What we need here is the part that holds a clear acrylic dome on its antenna housing, on a vehicle that dives to 1,000 m. Two a year.

Heights count from the dome's seat. The dome has a lip 78 mm across and 3 mm thick, standing on the seat, and is 70 mm across above it. The aluminium housing has an outside thread M82 x 1 from -8 to -2, and narrows to 72 mm below that. An O-ring lies under the lip and must be squeezed until the lip meets the seat.

At depth the sea presses the dome on. At the surface the sun can warm the air inside by 25 °C, which lifts the dome with about 34 N. The antenna's top is at 16 and must look out over your part. A fairing surrounds the housing below the thread; its top is 88 mm across and lies at -8.3.

The sea does the heavy work, so this part only has to squeeze an O-ring and resist 34 N. A threaded ring does that evenly all round and needs no screw holes near the acrylic.

It is turned from 6061-T6, like the housing an aluminium, so the thread is no galvanic pair in seawater. Thread and lip are cut in one chucking, which keeps the clamping face square to the thread.

The outside is 88 mm, in line with the fairing, and leaves 3 mm round the thread. The lip's bore is 71 mm: it clears the dome by 0.5 mm all round and overlaps its lip by 3.5 mm. The lip is 2.5 mm thick, so the ring ends 5.5 mm above the seat, well below the antenna's top. The lower end stops 0.8 mm short of the fairing's top, so the ring tightens on the dome first. A 2 mm chamfer finishes the upper edge.

CAD program (FreeCAD, mm):

```python
"""Dome ring. z runs up from its lower end, which lies 7.5 below the dome's seat; DOME_SEAT_Z and DOME_RING_Z are heights above the floor under the vehicle."""

import FreeCAD as App
import Part
from FreeCAD import Vector

DOME_R = 35
DOME_SEAT_Z = 397.5
DOME_LIP_T = 3
DOME_RING_D, DOME_RING_Z, DOME_THREAD = 88, (390, 403), 82


def turned(*corners):
    """The half section of a turned piece, from (diameter, z) or (diameter, z, chamfer) corners."""
    spots, points = [Vector(c[0] / 2, 0, c[1]) for c in corners], []
    for k, (spot, corner) in enumerate(zip(spots, corners)):
        if len(corner) > 2:
            for j in (k - 1, k + 1):
                points.append(spot + (spots[j % len(spots)] - spot).normalize() * corner[2])
        else:
            points.append(spot)
    return Part.Face(Part.makePolygon(points + points[:1]))


high, lip = DOME_RING_Z[1] - DOME_RING_Z[0], DOME_SEAT_Z + DOME_LIP_T - DOME_RING_Z[0]
section = turned((DOME_THREAD, 0), (DOME_RING_D, 0, 0.5), (DOME_RING_D, high, 2), (2 * DOME_R + 1, high, 0.4), (2 * DOME_R + 1, lip), (DOME_THREAD - 1.1, lip),
                 (DOME_THREAD - 1.1, lip - 3.5), (DOME_THREAD, lip - 3.5))
ring = section.revolve(Vector(0, 0, 0), Vector(0, 0, 1), 360)

result = ring
Part.show(result)
```
